A hanger block is held up inside the open end of a rectangular steel tube by two M8 button-head screws from above. Their heads must not work into the tube's thin top wall.

- Tube: 50 mm wide, 4 mm wall, 6 mm outer corner radius; it ends 48 mm before the hanger's axis.
- Screws: on the tube's centre line, 75 and 128 mm from the hanger's axis; M8 × 25, threaded into the block directly under the wall.
- Worst pull on the nearer screw: 2.3 kN, from road shock, reversing.
- Rain, road salt and passing hands.
- One per machine, 30 a year.

The screws pull on a 4 mm wall that spans 42 mm inside the tube. A plate under both heads spreads the 2.3 kN and bends together with the wall. By thickness squared, 6 mm on top of 4 mm gives (36 + 16) / 16, about three times the wall's own bending strength.

At 38 mm wide it covers exactly the flat between the tube's corner radii, so it does not rock. It is 88 mm long and runs from 54 to 142 mm before the hanger's axis. That keeps it 6 mm back from the tube's open end and carries it 14 mm past the far screw. The longer overhang, 21 mm, lies beside the nearer, harder-pulled screw.

Two 9 mm holes pass the M8 screws, and the corners have 4 mm radii. It is a plain laser-cut S235 blank, tumbled and then powder coated: a sharp edge would cut passing hands, and the coat would lie thin on it and let the salt in.

CAD program (CadQuery, mm):

```python
"""Clamp plate."""

import cadquery as cq

CLEAR = {2.5: 2.9, 3: 3.4, 4: 4.5, 5: 5.5, 6: 6.6, 8: 9.0, 10: 11.0, 12: 13.5}  # ISO 273 medium
TUBE_W = 50
TUBE_R = 6
BLOCK_SCREWS = (-75, -128)
CLAMP_FROM, CLAMP_TO, CLAMP_T = -142, -54, 6

result = (
    cq.Workplane("XY")
    .center((CLAMP_FROM + CLAMP_TO) / 2, 0)
    .rect(CLAMP_TO - CLAMP_FROM, TUBE_W - 2 * TUBE_R)
    .extrude(CLAMP_T)
    .edges("|Z")
    .fillet(4)
    .faces(">Z")
    .workplane(origin=(0, 0, CLAMP_T))
    .pushPoints([(x, 0) for x in BLOCK_SCREWS])
    .hole(CLEAR[8])
)
```
